The open tail of a quadcopter's electronics bay needs a cross-member between its two rear standoffs, to keep knocks off the boards ahead of them. The standoffs are 5 mm over their knurl and 32 mm apart; above the bay's floor, other fittings occupy them up to 8 mm and from 18.4 mm, and midway between them the threaded body of an aerial socket passes over the standoff line with its underside about 14 mm up. We need 500 a year, fitted by hand without screws and staying put under motor vibration.

Two collars and a straight bar do the job. The space on the standoffs is 10.4 mm high; the collars take 8.6 mm of it, resting on the fitting below and leaving 1.8 mm under the one above.

The bar is lower than the collars, 5.2 mm high and 3 mm thick. Its top is then 13.2 mm above the floor, just under the aerial socket. A bar as high as the collars would foul it.

For 500 a year I print it in PA12 powder, which needs no mould. Nylon also suits the grip: each 8.5 mm collar has an oval bore, 4.8 mm across, and a slit that leaves a 1.1 mm spring. On the 5 mm standoff the spring bends and holds by friction. Opposite it, 0.1 mm of play absorbs error in the standoffs' spacing. Printed with the collars upright, the springs bend along the layers.

The part in CadQuery (millimetres):

```python
"""Tail bridge. z = 0 is its underside, 8 mm above the bay's floor; the standoffs' axes lie on y = 0."""

import cadquery as cq

STANDOFF_D = 5
TAIL_POST = (16, 72.5)
COLLAR_D, LEAD_IN = 8.5, 0.4
COLLAR_GRIP = STANDOFF_D - 0.2
COLLAR_SPRING_T, COLLAR_SLIT = 1.1, 0.6  # nylon bends where TPU would stretch
COLLAR_PLAY = 0.1  # opposite the spring, for the standoffs' spacing
OUTER_SPRING = (20, 145)
BRIDGE_H, BRIDGE_BAR_T, BRIDGE_BAR_H = 8.6, 3, 5.2


def collar_room(d, height, bearings):
    """The oval bore, slit and lead-in of a right-hand collar of diameter d, which goes on with z = 0 first."""
    spring, slit = bearings
    far, near = d / 2 - COLLAR_SPRING_T, STANDOFF_D / 2 + COLLAR_PLAY
    bore = (
        cq.Workplane("XY")
        .transformed(rotate=(0, 0, spring))
        .center((far - near) / 2, 0)
        .slot2D(far + near, COLLAR_GRIP)
        .extrude(height)
    )
    gap = (
        cq.Workplane("XY")
        .transformed(rotate=(0, 0, slit))
        .rect(d / 2 + COLLAR_SLIT, COLLAR_SLIT, centered=(False, True))
        .extrude(height)
    )
    lead_in = cq.Solid.makeCone(COLLAR_GRIP / 2 + LEAD_IN, COLLAR_GRIP / 2 - LEAD_IN, 4 * LEAD_IN)
    return bore.union(gap).union(cq.Workplane(obj=lead_in))


EYE = (TAIL_POST[0], 0)

room = collar_room(COLLAR_D, BRIDGE_H, OUTER_SPRING)
collar = cq.Workplane("XY").center(*EYE).circle(COLLAR_D / 2).extrude(BRIDGE_H)
bridge = (
    cq.Workplane("XY")
    .box(EYE[0], BRIDGE_BAR_T, BRIDGE_BAR_H, centered=(False, True, False))
    .union(collar)
    .cut(room.translate((*EYE, 0)))
    .mirror("YZ", union=True)
)

result = bridge
```
